The carrier holds the moving latch inside a pocket-watch dice spinner. Datum: wheel axis and case middle plane, seen from the back, y up.

- Case: bore radius 36 mm; guides 4 wide to radius 36.9 at −40°, 50°, 130° and 220°, ending 4.2 in front. The back cover lies 8.2 behind.
- Latch: fed in from below, 34 wide, from 2.7 to 0.5 in front, long edges bevelled at 45° above 0.6. Its head, 28 wide and 5.4 thick, ends at y = 26; it slides 8 down and must not escape upwards.
- Band: a 35 × 1.4 rubber loop under latch pegs at (±11, −20.5), lying 0.6 to 1.8 behind. It must lift the latch with 2 to 3 N at rest; at full stroke it pulls with about 4 N.
- Crown stem: 9.7 wide, down to y = 18 when pressed.
- Collar sleeve: 14.08 across, ending at y = 32.7, with a V-groove at y = 34.2. Lock it.
- Gear: radius 8, passes through to the front.
- Wheels: radius 32, 5.3 from the middle plane on both sides.

Up to 40 °C; 150 a year.

Everything here can grow from one flat plate, so I print it in PLA, plate down. The plate is 1.4 mm thick, with a 1.9 mm wall that stands 2 mm clear of the back wheel. The wall is open below, where the latch comes in. Four ribs fit the case guides, and the wall ends 0.1 mm short of the back cover, which shuts the carrier in.

The rails are undercut at 45° to match the latch's bevels, with 0.2 mm of play at each side, and need no support. A bar at y = 26.6 keeps the latch from leaving at the top.

The band's posts stand at (±24, −4). From there four strands pull the pegs up at a slope of about 0.79, so 2.7 N needs only 0.86 N in each. The post heads flare at 45°.

The slot for the stem is 10.9 mm wide, 0.6 clear on each side, so a rough print cannot hold the crown down. Two pointed tongues enter the collar's groove. The gear passes through a hole of radius 8.6.

The part in CadQuery (millimetres):

```python
"""Carrier. Z = 0 is the plate's front face, 4.2 in front of the case's middle plane; z runs to the back."""

import cadquery as cq

PLAY = 0.2  # sliding fits, on each side
SNUG = 0.1  # pieces that are pushed into place, on each side
ROOM = 0.6  # between pieces that pass each other
LEAD = 0.3  # lead-in chamfers
EASE = 0.2  # broken edges
CASE_R = 40
SEAT_R = 37
BORE_R = 36
GUIDE_W, GUIDE_ANGLES = 4, (-40, 50, 130, 220)
COVER_AT = 8.2
GEAR_20_RADIUS = 8
STROKE = 8
LATCH_T = 5.4
SLIDE_EDGE = 0.6
SLIDE_HALF = 17
LATCH_TOP = 26
BAND_T, BAND_AT = 1.2, 0.6  # as stretched
SPOOL_D = 4
SPOOL_HEAD_D = 5.6
POST_X, POST_Y = 24, -4
PLATE_T, FLOOR_AT, WALL = 1.4, 2.8, 2
RAIL_W, RAIL_H, RAIL_LIP, RAIL_END = 3, 2.8, 0.8, -28
SLEEVE_D = 14
SLEEVE_END = 32.7
TONGUE_Y, TONGUE_H = 34.2, 0.9
STEM_D = 9.7


def spool(foot, seat, head_d):
    """A post for the band, from height foot, with the band's groove at height seat."""
    base, neck, head = SPOOL_HEAD_D / 2, SPOOL_D / 2, head_d / 2
    low, high = seat - SNUG, seat + BAND_T + SNUG
    top = high + head - neck + 2 * EASE
    return (
        cq.Workplane("XZ")
        .polyline([(0, foot), (base, foot), (base, low), (neck, low), (neck, high), (head, high + head - neck),
                   (head, top), (0, top)])
        .close()
        .revolve(360, (0, 0, 0), (0, 1, 0))
    )


outer, height = BORE_R - SNUG, PLATE_T + FLOOR_AT + COVER_AT - SNUG
slide_at = PLATE_T + FLOOR_AT - LATCH_T / 2
carrier = cq.Workplane("XY").circle(outer).extrude(height).faces("<Z").edges().chamfer(LEAD)

# The wall is open below, where the latch is fed in
inside = cq.Workplane("XY", origin=(0, 0, PLATE_T)).circle(BORE_R - WALL).extrude(height)
opening = cq.Workplane("XY", origin=(0, -CASE_R, PLATE_T)).box(
    2 * (SLIDE_HALF + RAIL_W), CASE_R, height, centered=(True, False, False)
)
carrier = carrier.cut(inside).cut(opening)

# Ribs that run in the ring's guides; they stop at the guides' ends in front, and at the back cover behind
for angle in GUIDE_ANGLES:
    rib = (
        cq.Workplane("XY")
        .transformed(rotate=(0, 0, angle))
        .center(BORE_R, 0)
        .rect(2 * (SEAT_R - BORE_R - PLAY), GUIDE_W - 2 * SNUG)
        .extrude(height)
    )
    carrier = carrier.union(rib)

# Rails, closed at the top by a bar that keeps the latch while the gears are out
rails = cq.Workplane("XY", origin=(0, RAIL_END, PLATE_T)).box(
    2 * (SLIDE_HALF + RAIL_W), LATCH_TOP + ROOM + WALL - RAIL_END, RAIL_H, centered=(True, False, False)
)
half, edge, top = SLIDE_HALF + PLAY, slide_at + SLIDE_EDGE, PLATE_T + RAIL_H
lip = half - (top - RAIL_LIP - edge)
side = [(half, PLATE_T), (half, edge), (lip, top - RAIL_LIP), (lip, top)]
slide = (
    cq.Workplane("XZ", origin=(0, LATCH_TOP + ROOM, 0))
    .polyline(side + [(-x, z) for x, z in reversed(side)])
    .close()
    .extrude(2 * CASE_R)
)
carrier = carrier.union(rails).cut(slide)

# Room for the small gear, the stem and the collar's sleeve, with a tongue on each side that locks the sleeve
gear = cq.Workplane("XY").circle(GEAR_20_RADIUS + ROOM).extrude(height)
stem = cq.Workplane("XY", origin=(0, LATCH_TOP - STROKE - ROOM, 0)).box(
    STEM_D + 2 * ROOM, CASE_R, height, centered=(True, False, False)
)
tongues = (
    cq.Workplane("XY", origin=(0, TONGUE_Y, 0))
    .rarray(SLEEVE_D + 2 * PLAY, 1, 2, 1)
    .polygon(4, 2 * TONGUE_H)
    .extrude(height)
)
sleeve = (
    cq.Workplane("XY", origin=(0, SLEEVE_END - ROOM, 0))
    .box(SLEEVE_D + 2 * PLAY, CASE_R, height, centered=(True, False, False))
    .cut(tongues)
)
carrier = carrier.cut(gear).cut(stem).cut(sleeve)

post = spool(PLATE_T, PLATE_T + FLOOR_AT + BAND_AT, SPOOL_HEAD_D)
for x in (POST_X, -POST_X):
    carrier = carrier.union(post.translate((x, POST_Y, 0)))

result = carrier
```
